- Rear cross-member of a harvester head's frame. It holds the rear ends of the track arms' pins and the front ends of the rear knife's.
- Datum: crown of the stem channel; x across, z up, in mm.
- 35 mm pins at (±326, 280), (±449, 121) and (-385, -155); a 25 mm pin at (-88, 116).
- A 5 mm plate on its front face keeps the rear knife's pin from turning. Two M10 bolts hold it, at (-406, -114) and (-370, -202).
- Two 12 mm lengthwise plates cross it, inner faces at x = ±50. They are slotted from above down to z = 75.
- Two 8 mm walls stand on it at z = 185, over x = 102 to 110 and -156 to -148. 
- A shelf rests on it at z = 330, x = 110 to 415.
- A 470 mm stem passes, centred at z = -240.
- Worst load: about 80 kN on an upper arm pin, when one track is blocked.
- Outdoors, wet and muddy. 60 a year.

All six pins are parallel, so one flat plate can hold them. I cut it from 12 mm S355 by laser and ream the pin holes after welding, in line with the plates at the pins' other ends. At 80 kN a 35 mm pin presses on the hole with 80,000 / (35 × 12) = 190 MPa, which S355 bears.

Two slots rise from the lower edge to z = 75 and cross the lengthwise plates with 0.2 mm play a side, so the plate drops in from above and locates itself. The upper edge stands at z = 250 between the walls, and carries each of them at z = 185 in an 8.4 mm slot.

The edge is that high because the 80 kN pulls the upper arm pins toward each other and bends the plate between them. An edge that dipped to z = 172, clear under the walls, would leave 97 mm above the lower slots, and 80,000 × 156.5 / (12 × 97² / 6) = 665 MPa; even with the slots welded solid to the lengthwise plates, bending and thrust would make 319 + 44 = 363 MPa, and S355 yields at 355. At z = 250 there is 175 mm above the lower slots, and 80,000 × 117.5 / (12 × 175² / 6) + 80,000 / (12 × 175) = 192 MPa. Each wall is welded to the plate on both sides, so that the thrust along the upper edge passes through it. Without those welds the 158 mm under the +x wall would have to bear 80,000 × 174 / (12 × 158² / 6) + 80,000 / (12 × 158) = 321 MPa.

The lobe for the rear knife belongs to the same plate and curves round the stem, so no joint lies between knife pin and frame. There is a window on the +x side only, where the wall stands further in and leaves room for it.

The part in CadQuery (millimetres):

```python
"""Rear bulkhead, drawn flat: y here is the brief's z, and z runs through the plate from its rear face to its front."""

import math
import cadquery as cq

FRAME = 12
WALL = 8
PIN = 35
SMALL_PIN = 25
SPINE_IN = 50
LAP_Z = 75
LAP_PLAY = 0.2
SPINE_OUT = SPINE_IN + FRAME
BRIDGE_Z, BRIDGE_TOP, NEAR_WALL_X, FAR_WALL_X = 185, 250, 102, -156
NEAR_FACE = NEAR_WALL_X + WALL
SHELF_Z = 330
LINK_PIVOT, ARM_PIVOT = (449, 121), (326, 280)
REAR_KNIFE_PIVOT = (385, -155)
REAR_ANCHOR = (88, 116)
LOBE_BOLTS, LOBE_HOLE, LOBE_SCREW = [(-406, -114), (-370, -202)], (-288, -112, 24), (-236, 22)


def flipped(points):
    """The other half of a symmetric outline."""
    return [(-p[0], *p[1:]) for p in reversed(points)]


def outline(corners):
    """A polygon whose corners are (x, y) or (x, y, radius)."""
    spots = [cq.Vector(c[0], c[1]) for c in corners]
    path = cq.Workplane("XY")
    for k, (corner, here) in enumerate(zip(corners, spots)):
        start = here
        if len(corner) == 3:
            back = (spots[k - 1] - here).normalized()
            on = (spots[(k + 1) % len(spots)] - here).normalized()
            half = back.getAngle(on) / 2
            reach, sag = corner[2] / math.tan(half), corner[2] / math.sin(half) - corner[2]
            start = here + back * reach
        path = path.lineTo(start.x, start.y) if k else path.moveTo(start.x, start.y)
        if len(corner) == 3:
            path = path.threePointArc(here + (back + on).normalized() * sag, here + on * reach)
    return path.close()


def far(point):
    return (-point[0], *point[1:])


def lap_slots(foot):
    """The middle of a bulkhead's lower edge, from the far side to the near: two slots that cross the spine's side plates."""
    half = [(SPINE_IN - LAP_PLAY, foot), (SPINE_IN - LAP_PLAY, LAP_Z), (SPINE_OUT + LAP_PLAY, LAP_Z), (SPINE_OUT + LAP_PLAY, foot)]
    return flipped(half) + half


def bridge_edge():
    """The bulkhead's upper edge from wall to wall, with a slot that each wall stands in."""
    near, inner = NEAR_WALL_X - LAP_PLAY, FAR_WALL_X + WALL + LAP_PLAY
    return [(NEAR_FACE + LAP_PLAY, BRIDGE_Z), (near, BRIDGE_Z), (near, BRIDGE_TOP), (inner, BRIDGE_TOP), (inner, BRIDGE_Z), (FAR_WALL_X - LAP_PLAY, BRIDGE_Z)]


def bulkhead_horn():
    """The near (+x) end of a bulkhead, from the outer arm pin up to the shelf."""
    return [(LINK_PIVOT[0] + 76, LINK_PIVOT[1] - 34, 38), (415, 205, 30), (415, SHELF_Z)]


def bulkhead_top(bridge):
    return [(NEAR_FACE + LAP_PLAY, SHELF_Z), *bridge, (FAR_WALL_X - LAP_PLAY, 290), (-280, SHELF_Z, 60), (-ARM_PIVOT[0] - 42, SHELF_Z, 40), *flipped(bulkhead_horn()[:2])]


def knife_lobe():
    """The lobe that carries the rear knife, from its outer side round to the arch over the stem."""
    return [(-505, -125, 120), (-432, -246, 62), (-326, -250, 62), (-232, -60, 200), (-142, 8, 80)]


window = outline([(185, 85, 25), (395, 125, 25), (315, 222, 25), (185, 240, 25)])  # on the near side only, where the wall leaves room

result = (
    outline([*lap_slots(20), *bulkhead_horn(), *bulkhead_top(bridge_edge()), *knife_lobe()])
    .extrude(FRAME)
    .cut(window.extrude(FRAME))
    .faces(">Z")
    .workplane(origin=(0, 0, 0))
    .pushPoints([LINK_PIVOT, ARM_PIVOT, far(LINK_PIVOT), far(ARM_PIVOT), far(REAR_KNIFE_PIVOT)])
    .hole(PIN)
    .pushPoints([far(REAR_ANCHOR)])
    .hole(SMALL_PIN)
    .pushPoints([LOBE_HOLE[:2]])
    .hole(LOBE_HOLE[2])
    .pushPoints([*LOBE_BOLTS, LOBE_SCREW])
    .hole(10)
)
```
